- Front door of a wall-mounted electrical cabinet, 460 wide and 1,010 high. 1,000 a year, indoors.
- Datum: the middle of the door's outer face; x to the right, depths backward.
- The cabinet's flat front rim lies 23.5 behind the outer face when the door is parallel to it. The door shuts 0.45 degrees further, until its lock side lies on the rim.
- Hinge axis: x -219.5, 8.5 deep. Three hinges, at mid-height and 420 above and below.
- Each hinge has a fixed leaf 34 long, whose 3 mm foot lies on the rim. At 108.5 degrees open, the door's hinge-side edge must land in the fold of that leaf; the line of contact is at x -229, 14 deep.
- Each hinge's moving leaf is a stirrup of 2 mm steel, whose two ears take the pin. It is welded inside the door to the skin, the hinge-side flange and a channel of 2 mm steel, 25 x 14 and 954 long, that stands on the skin at x -188.
- Lock: body 22 x 92, centred at x 162 and 4 below the middle, with two M5 screws 104 apart.
- A person leaning on the open edge with 150 N puts about 2.7 kN on each hinge's stop.
- No probe of 12.5 mm may enter when shut.

A tray of 1.5 mm DC01, 458 x 998, covers the front and gets its stiffness from its folded edges and the welded channel. The lock side is 20 deep with a 10 mm return lip, which stiffens the free edge and lies on the rim.

The hinge side and both ends are only 18 deep. At the hinge the flange's edge then swings 13.4 from the pin, and the rim is 15 away. At 20 deep it would swing at 14.9 and scrape once coated.

The fixed leaves' feet stand 3 mm up, only 12 from the pin, so the flange has a 44 x 4 notch at each. The notch's edge passes at 11.0 and is also the open stop: 2.7 kN on 34 x 1.5 mm is 53 MPa. That is only the pressure on the edge. The moment behind it, 150 N x 448.5 mm / 3 = 22 N m at each hinge, would put about 1,400 MPa into 44 mm of bare 1.5 mm sheet. So the moving leaf's ears brace the flange on both sides of the stop and lead the moment into the channel.

The lock's cut-out is 22.4 x 92.4, with two 5.5 holes. The blank is laser cut and bent; the corner seams are welded before powder coating.

The part in build123d (millimetres):

```python
"""Door. A tray with a return lip on the lock side. Its outer face is z = 0."""

from build123d import *

HEIGHT = 1010
MID_Z = HEIGHT / 2
SHEET, BEND = 1.5, 1.5  # thickness and inside radius of the folded steel
FOLD = SHEET + BEND
DOOR_WIDTH, DOOR_HEIGHT, DOOR_DEPTH, DOOR_LIP = 458, 998, 20, 10
DOOR_FLANGE = 18  # at the hinges and both ends, where it swings past the rim
NOTCH_LENGTH, NOTCH_DEPTH, NOTCH_CORNER = 44, 4, 2  # in the flange, over the foot of each body leaf; its edge is the stop of the open door
DOOR_SEAM = 0.2
HINGE_PITCH = 420
HINGE_ZS = [MID_Z + k * HINGE_PITCH for k in (-1, 0, 1)]
LOCK_AT = (162, -4)
LOCK_BODY = (22, 92)
LOCK_PLAY = 0.4
LOCK_SCREW_PITCH = 104
CLEAR = {3: 3.4, 5: 5.5, 6: 6.6}
UNDER = (Align.CENTER, Align.CENTER, Align.MAX)
SIDES = (-1, 1)


def bent(points, thick=SHEET, radius=BEND):
    """Section of a bent strip: one face runs through points, and the metal lies to its left."""
    face = [Vector(p) for p in points]
    ways = [(b - a).normalized() for a, b in zip(face, face[1:])]
    lefts = [Vector(-w.Y, w.X) for w in (ways[0], *ways, ways[-1])]
    back = [p + (a + b) * (thick / (1 + a.dot(b))) for p, a, b in zip(face, lefts, lefts[1:])]
    with BuildSketch() as section:
        Polygon(*face, *reversed(back), align=None)
        for k in range(1, len(face) - 1):
            inner, outer = (back[k], face[k]) if ways[k - 1].cross(ways[k]).Z > 0 else (face[k], back[k])
            fillet(section.vertices().sort_by_distance(inner)[0], radius)
            fillet(section.vertices().sort_by_distance(outer)[0], radius + thick)
    return section.sketch


def flange(heel, inward, up, length, leg, corner=0, mitres=(0, 0), wider=0, thick=SHEET, radius=BEND):
    """A square flange with its bend. heel: the middle of its outside corner; inward: toward the sheet that carries it."""
    half, outside = length / 2 + wider, radius + thick
    with BuildPart() as fold:
        with BuildSketch(Plane.YZ):
            with Locations((outside, outside)):
                Circle(outside)
                Circle(radius, mode=Mode.SUBTRACT)
            Rectangle(outside, outside, align=Align.MIN, mode=Mode.INTERSECT)
        extrude(amount=length / 2, both=True)
        with BuildSketch(Plane.XZ) as outline:
            Polygon((-half, outside), (half, outside), (half - mitres[1], leg), (mitres[0] - half, leg), align=None)
            if corner:
                fillet(outline.vertices().group_by(Axis.Y)[-1], corner)
        extrude(amount=thick, dir=(0, 1, 0))
    return Plane(heel, x_dir=Vector(inward).cross(Vector(up)), z_dir=up) * fold.part


side, end = DOOR_WIDTH / 2, DOOR_HEIGHT / 2
section = bent([(side - DOOR_LIP, -DOOR_DEPTH), (side, -DOOR_DEPTH), (side, 0), (-side, 0), (-side, -DOOR_FLANGE)])
with BuildPart() as door:  # the corner seams are welded shut before coating, and are drawn open
    extrude(Plane.XZ * section, amount=end - SHEET - DOOR_SEAM, both=True)
    with GridLocations(0, DOOR_HEIGHT, 1, 2):
        Box(DOOR_WIDTH, 2 * FOLD, FOLD, align=UNDER, mode=Mode.SUBTRACT)
    for e in SIDES:
        add(flange((0, e * end, 0), (0, -e, 0), (0, 0, -1), DOOR_WIDTH - 2 * FOLD, DOOR_FLANGE, wider=FOLD - DOOR_SEAM))
    with BuildSketch(Plane.YZ.offset(-side)), Locations(*[(z - MID_Z, -DOOR_FLANGE) for z in HINGE_ZS]):
        RectangleRounded(NOTCH_LENGTH, 2 * NOTCH_DEPTH, NOTCH_CORNER)
    extrude(amount=SHEET, mode=Mode.SUBTRACT)
    with BuildSketch(), Locations(LOCK_AT):
        RectangleRounded(LOCK_BODY[0] + LOCK_PLAY, LOCK_BODY[1] + LOCK_PLAY, 1)
        with GridLocations(0, LOCK_SCREW_PITCH, 1, 2):
            Circle(CLEAR[5] / 2)
    extrude(amount=-SHEET, mode=Mode.SUBTRACT)

result = door.part
```
